The upper half of a toy quadcopter's body closes over the electronics and holds the top bearing of each rotor. Heights are from the seam. Four rotors stand 105 mm from the middle on the diagonals, each lifting up to 0.40 N through a bush 4 mm across and 2 mm long, whose lower face is 10 mm up. The drive's carrier ends 0.3 mm up, with 1.4 mm pins, 1.2 mm tall, 11.6 mm either side of the rotor.

Screws of 1.4 mm come from below at 47 mm out, where the lower boss's seat is 6 mm up, and at 84 and 116.6 mm, through the carrier. On each pod a guard with an 8.6 mm bore sits 8.9 mm up, held by a screw and two 1.9 mm pegs, 7.4 mm from the rotor at 0 and ±69 degrees to the arm. A 36 mm square board with plugs reaching 15.3 mm up fills the middle. At the nose, midway between two arms, a lamp's lens 5.2 mm across lies centred on the seam, half of it in this part. We build 100,000 a year. Buyers see this face, and match two kinds of propeller to it.

Polished ABS gives the gloss and keeps the four bushes steady. The wall is 0.9 mm. The middle domes to 22.5 mm over the seam to clear the plugs, and a raised spine runs out along each arm, adding most depth at the root, where the arm bends hardest.

Each pod carries a turret that rises to 12.9 mm, because the bush has to sit well above the pod's flat top. The bush is pressed in from inside between six crush ribs, against a shoulder, so lift pushes it home. The guard fits round the turret's outside. Posts beside each rotor take the carrier's pins in 1.55 mm holes, which puts the bush over its partner below.

All bosses hang straight down and all slots open upward, so the tool is two halves without slides. One gate at the crown feeds the four arms evenly. One or two raised pips on each arm show which propeller belongs there.

The part in FreeCAD (millimetres):

```python
"""Upper shell. The seam lies at z = 60, so levels here are 60 mm more than heights from the seam. The nose points to -y."""

import math
import FreeCAD as App
import Part
from FreeCAD import Vector

DRAFT = 1.0
PLAY = 0.2  # clearance of pegs, spigots, pockets and glued seats
CRUSH = 0.2
ARM = 105
ARM_ANGLES = (45, 135, 225, 315)
SEAM = 60
POD_TOP, POD_LOW, POD_R = 68.5, 56.5, 14.5
WALL, BELLY = 0.9, 53.2
HULL = [
    (0, 25, 25, 82.5, 9, 0.6, 3.2, BELLY, 3.4),
    (11, 31.5, 20.4, 82, 8.6, 0.58, 3.2, BELLY, 3.4),
    (25, 40, 17.2, 79.7, 7, 0.52, 3, BELLY, 3.2),
    (40, 49, 15, 76.7, 5.2, 0.48, 2.8, 54.2, 2.8),
    (54, 58.5, 13, 74.2, 3.7, 0.46, 2.7, 55.4, 2.8),
    (66, 68, 11.2, 72.1, 2.4, 0.46, 2.6, 56.2, 2.8),
    (76, 77, 9.8, 70.5, 1.3, 0.46, 2.6, POD_LOW, 3),
    (84, 84.5, 9, 69.3, 0.5, 0.46, 2.7, POD_LOW, 3.4),
    (90, 90.5, 9.4, 68.7, 0.1, 0.46, 2.9, POD_LOW, 3.7),
    (95, 95, 11.3, POD_TOP, 0, 0.46, 3.2, POD_LOW, 3.8),
    (99.5, 99.6, 13.5, POD_TOP, 0, 0.46, 3.5, POD_LOW, 3.8),
    (102.5, ARM, POD_R, POD_TOP, 0, 0.46, 3.7, POD_LOW, 3.8),
    (104, 110.5, 13.4, POD_TOP, 0, 0.46, 3.7, POD_LOW, 3.8),
    (105, 115.3, 10.3, POD_TOP, 0, 0.46, 3.7, POD_LOW, 3.8),
    (105.8, 118.4, 5.5, POD_TOP, 0, 0.46, 3.7, POD_LOW, 3.8),
    (106.5, ARM + POD_R, 0, POD_TOP, 0, 0.46, 3.7, POD_LOW, 3.8),
]
CROWN = HULL[0][3]
VENT_W = 1.2
ARM_VENTS = [(60 + 3 * k, 8.2 - 0.35 * k) for k in range(5)]
POD_VENTS = [(92, 5.2), (95.6, 6.8), (99.2, 8.4)]
EYE_D, EYE_Y = 7.2, -35.8
PILOT_D = 1.1
BOSS_D = 3.2
SHORT_SCREW = 5
ROOT_X, ROOT_Z, TAIL_X, TIP_X = 47, 66, 84, 116.6
DECK_TOP = 60.3
DOWEL_Y, DOWEL_D, DOWEL_L, DOWEL_PLAY = 11.6, 1.4, 1.2, 0.15  # the carrier's pins, which line up both shells and so both bushes
TURRET_D, TURRET_BORE, TURRET_TOP = 8.4, 6, 72.9
BUSH_D = 4
BUSH_L = 2
SHAFT_HOLE = 2.8
TOP_BUSH = TURRET_TOP - WALL - BUSH_L
PROP_HANDS = (1, -1, 1, -1)
PIPS = {1: 1, -1: 2}  # by the rotor's hand: so many raised pips on a blade and on its arm pair them
PIP_D = 1
PIP_H = 0.3
PIP_PITCH = 3
ARM_PIP_X = 87
GUARD_ANGLE = 69
GUARD_SEAT = 68.9
LUG_R = 7.4
LUG_D = 5.2
PEG_D = 2.1
PEG_L = 2.6
LENS_D = 5.2


def polar(radius, degrees, z=0.0):
    return Vector(radius * math.cos(math.radians(degrees)), radius * math.sin(math.radians(degrees)), z)


def hull_section(row, side, count=21):
    """Points of one section from the spine out to the rim; side 1 is the upper shell, -1 the lower."""
    spine, rim_x, rim_y, top, ridge, span, full_top, bottom, full_bottom = row
    depth, ridge, full = (top - ridge - SEAM, ridge, full_top) if side > 0 else (SEAM - bottom, 0, full_bottom)
    across = Vector(rim_x - spine, rim_y, 0)
    lean = math.tan(math.radians(3 * DRAFT)) * depth / across.Length
    fall = (between(HULL, spine + 1, 3) - between(HULL, abs(spine - 1), 3)) / 2 * across.x * (side > 0)  # a slanted section follows the spine's slope
    points = []
    for k in range(count):
        out, up = math.sin(k * math.pi / 2 / (count - 1)), abs(math.cos(k * math.pi / 2 / (count - 1)))
        size = (out**full + up**full) ** (-1 / full)
        out, up = out * size * (1 - lean * up * size), up * size
        height = depth * up + ridge * math.exp(-((out / span) ** 5)) * (k < count - 1) + fall * out * (1 - out) ** 2
        points.append(Vector(spine, 0, SEAM + side * height) + across * out)
    return points


def hull_net(side, wall, steps=5):
    """The sections with smooth ones between them, moved inward by wall. The net meets the waist and the tip squarely."""
    rows = [hull_section(row, side) for row in HULL]
    over_waist = lambda row: [Vector(p.y, p.x, p.z) for p in row]
    over_spine = lambda row: [Vector(p.x, -p.y, p.z) for p in row]
    ring, net = [over_waist(rows[1]), *rows, over_spine(rows[-2])], []
    for k in range(len(rows) - 1):
        for t in (i / steps for i in range(steps)):
            net.append([b + ((c - a) * t + (a * 2 - b * 5 + c * 4 - d) * t**2 + (b * 3 - a - c * 3 + d) * t**3) * 0.5 for a, b, c, d in zip(*ring[k : k + 4])])
    net = [[Vector(row[0].x, 0, row[0].z), *row[1:]] for row in [*net, rows[-1]]]
    ring, moved = [over_waist(net[1]), *net, over_spine(net[-2])], []
    for before, row, after in zip(ring, ring[1:], ring[2:]):
        normals = [(after[j] - before[j]).cross(row[min(j + 1, len(row) - 1)] - row[j - 1]).normalize() * side for j in range(1, len(row))]
        normals = [Vector(normals[0].x * (row is not net[0]), 0, normals[0].z).normalize(), *normals[:-1], Vector(normals[-1].x, normals[-1].y, 0).normalize()]
        moved.append([p - n * wall for p, n in zip(row, normals)])
    return moved


def hull(side, wall=0.0):
    """The X-shaped body with its four pods on one side of the seam; with wall, the room inside it."""
    surface = Part.BSplineSurface()
    surface.approximate(Points=hull_net(side, wall), DegMin=3, DegMax=3, Continuity=2, Tolerance=0.01, ParamType="ChordLength")
    patch = surface.toShape()
    skin = on_arms(patch, patch.mirror(Vector(0, 0, 0), Vector(0, 1, 0)))
    rim = [min(face.Edges, key=lambda edge: abs(edge.CenterOfMass.z - SEAM)) for face in skin]
    floor = Part.Face(Part.Wire(Part.sortEdges(rim)[0]))
    sewn = Part.makeCompound([*skin, floor])
    sewn.sewShape()
    return Part.Solid(Part.Shell(sewn.Faces))


def between(table, at, column=1):
    """The straight-line value of a table's column at a place in its first column."""
    for low, high in zip(table, table[1:]):
        if at <= high[0]:
            break
    return low[column] + (high[column] - low[column]) * (at - low[0]) / (high[0] - low[0])


def post(x, y, tip, root, diameter, draft=DRAFT):
    """An upright pin of that diameter at the level tip, growing by the draft toward the level root."""
    base, way, height = Vector(x, y, tip), Vector(0, 0, math.copysign(1, root - tip)), abs(root - tip)
    if not draft:
        return Part.makeCylinder(diameter / 2, height, base, way)
    return Part.makeCone(diameter / 2, diameter / 2 + height * math.tan(math.radians(draft)), height, base, way)


def turned(outline):
    """The solid of revolution round the z axis of an outline of (radius, level) points."""
    points = [Vector(r, 0, z) for r, z in outline]
    return Part.Face(Part.makePolygon([*points, points[0]])).revolve(Vector(0, 0, 0), Vector(0, 0, 1), 360)


def bore(x, y, mouth, end, diameter, lead_in=0.3):
    """An upright hole with a chamfered mouth."""
    way, r = math.copysign(1, end - mouth), diameter / 2
    outline = [(0, mouth - way * 0.2), (r + lead_in, mouth - way * 0.2), (r + lead_in, mouth), (r, mouth + way * lead_in), (r, end), (0, end)]
    return turned(outline).translated(Vector(x, y, 0))


def rib(x, y, tip, root, length, width, draft=DRAFT / 2):
    """An upright block of that size at the level tip, growing by the draft toward the level root."""
    grow = 2 * abs(root - tip) * math.tan(math.radians(draft))
    ends = []
    for z, more in ((tip, 0), (root, grow)):
        dx, dy = (length + more) / 2, (width + more) / 2
        corners = [Vector(x + i * dx, y + j * dy, z) for i, j in ((-1, -1), (1, -1), (1, 1), (-1, 1), (-1, -1))]
        ends.append(Part.makePolygon(corners))
    return Part.makeLoft(ends, True, True)


def ribbed_seat(x, mouth, end, diameter, tight=CRUSH):
    """The room for a round part that is pressed between six crush ribs, which taper out at the mouth."""
    way, r = math.copysign(1, end - mouth), 0.4
    crush = turned([(0, mouth), (0.1, mouth), (r, mouth + way * 0.5), (r, end + way), (0, end + way)])
    ribs = [crush.translated(Vector(x, 0, 0) + polar((diameter - tight) / 2 + r, angle)) for angle in range(30, 360, 60)]
    return post(x, 0, mouth, end, diameter + PLAY, 0).cut(ribs)


def pip(point, normal):
    """A low raised dot, rooted a little under the face at that point."""
    root = 0.25
    return Part.makeCone(PIP_D / 2 + PIP_H + root, PIP_D / 2, PIP_H + root, point - normal * root, normal)


def slot(x, y, z, length, width, height):
    """An upright slot with round ends, long in y."""
    r, h = width / 2, (length - width) / 2
    a, b, c, d = Vector(x + r, y - h, z), Vector(x + r, y + h, z), Vector(x - r, y + h, z), Vector(x - r, y - h, z)
    outline = Part.Wire([
        Part.LineSegment(a, b).toShape(),
        Part.Arc(b, Vector(x, y + h + r, z), c).toShape(),
        Part.LineSegment(c, d).toShape(),
        Part.Arc(d, Vector(x, y - h - r, z), a).toShape(),
    ])
    return Part.Face(outline).extrude(Vector(0, 0, height))


def on_arms(*shapes):
    """The shapes on each of the four arms."""
    return [shape.rotated(Vector(0, 0, 0), Vector(0, 0, 1), angle) for angle in ARM_ANGLES for shape in shapes]


def along_nose(diameter, front, back):
    return Part.makeCylinder(diameter / 2, back - front, Vector(0, front, SEAM), Vector(0, 1, 0))


def eye_bezel(side):
    """The half of the ring round the nose lamp that belongs to the shell on that side."""
    half = Part.makeBox(2 * EYE_D, 5, EYE_D, Vector(-EYE_D, EYE_Y - 1, SEAM if side > 0 else SEAM - EYE_D))
    return along_nose(EYE_D, EYE_Y, EYE_Y + 3).common(half)


def lugs():
    return [(ARM + p.x, p.y) for p in (polar(LUG_R, angle) for angle in (0, -GUARD_ANGLE, GUARD_ANGLE))]


def upper_skin():
    low = POD_TOP - WALL
    disc = Part.makeCylinder(LUG_R - 0.2, GUARD_SEAT - low, Vector(ARM, 0, low))
    pads = [Part.makeCylinder(LUG_D / 2 - 0.2, GUARD_SEAT - low, Vector(x, y, low)) for x, y in lugs()]
    turret = post(ARM, 0, TURRET_TOP, GUARD_SEAT, TURRET_D - 0.2)
    turret = turret.makeChamfer(0.3, [e for e in turret.Edges if e.BoundBox.ZMin > TURRET_TOP - 0.01])
    seat = disc.multiFuse([*pads, turret]).removeSplitter()
    pips = []
    for angle, hand in zip(ARM_ANGLES, PROP_HANDS):
        pips += [pip(polar(x, angle, between(HULL, x, 3)), Vector(0, 0, 1)) for x in (ARM_PIP_X - k * PIP_PITCH for k in range(PIPS[hand]))]
    return hull(1).multiFuse([*on_arms(seat), eye_bezel(1), *pips]).removeSplitter()


def upper_fittings():
    """Screw bosses, peg sockets and the posts that take the carrier's pins, which hang from the upper shell."""
    screw_lug, *peg_lugs = lugs()
    bosses = [post(ROOT_X, 0, ROOT_Z, CROWN, BOSS_D, DRAFT / 2), post(TAIL_X, 0, DECK_TOP, CROWN, BOSS_D, DRAFT / 2), post(TIP_X, 0, DECK_TOP, CROWN, BOSS_D, DRAFT / 2)]
    bosses.append(rib(TIP_X + 2, 0, DECK_TOP, CROWN, 4, 2))
    bosses += [post(*screw_lug, GUARD_SEAT - 4.5, CROWN, BOSS_D), rib(TIP_X - 2, 0, GUARD_SEAT - 4, CROWN, 3, 1.4)]
    bosses += [post(*at, GUARD_SEAT - PEG_L, CROWN, PEG_D + 2 * WALL) for at in peg_lugs]
    holes = []
    for side in (1, -1):
        bosses += [post(ARM, side * DOWEL_Y, DECK_TOP, CROWN, BOSS_D, DRAFT / 2), rib(ARM, side * (DOWEL_Y + 2), DECK_TOP, CROWN, 2, 4)]
        holes.append(bore(ARM, side * DOWEL_Y, DECK_TOP, DECK_TOP + DOWEL_L + 0.2, DOWEL_D + DOWEL_PLAY))
        holes.append(post(ARM, side * DOWEL_Y, DECK_TOP + SHORT_SCREW, DECK_TOP, DOWEL_D - 0.1))
    holes += [bore(x, 0, z, z + SHORT_SCREW, PILOT_D) for x, z in ((ROOT_X, ROOT_Z), (TAIL_X, DECK_TOP), (TIP_X, DECK_TOP))]
    arm = bosses[0].multiFuse(bosses[1:]).removeSplitter().cut(holes)
    return on_arms(*arm.Solids)


def upper_openings():
    """Cooling slots, the shaft's hole and the guard's holes, all formed from outside."""
    screw_lug, *peg_lugs = lugs()
    vents = [slot(x, side * y, SEAM + 3, 3, VENT_W, 12) for x, y in ARM_VENTS for side in (1, -1)]
    vents += [slot(x, side * y, SEAM + 3, 2.6, VENT_W + 0.2, 12) for x, y in POD_VENTS for side in (1, -1)]
    holes = [post(ARM, 0, TOP_BUSH + BUSH_L, CROWN, SHAFT_HOLE), bore(*screw_lug, GUARD_SEAT, GUARD_SEAT - 5, PILOT_D)]
    return on_arms(*vents, *holes, *(bore(*at, GUARD_SEAT, GUARD_SEAT - PEG_L - 0.5, PEG_D) for at in peg_lugs))


def upper_notches():
    """The seat of the bush in each turret and the upper half of the nose lamp's seat, formed from inside."""
    turret = post(ARM, 0, TOP_BUSH, POD_TOP - 1.5, TURRET_BORE).fuse(ribbed_seat(ARM, TOP_BUSH, TOP_BUSH + BUSH_L, BUSH_D, CRUSH / 2))
    return [*on_arms(turret), along_nose(LENS_D + PLAY, EYE_Y - 0.5, EYE_Y + 3)]


shell = upper_skin()
shell = shell.cut(hull(1, WALL).cut(upper_fittings()))
shell = shell.cut([*upper_openings(), *upper_notches()]).removeSplitter()

result = shell
Part.show(result)
```
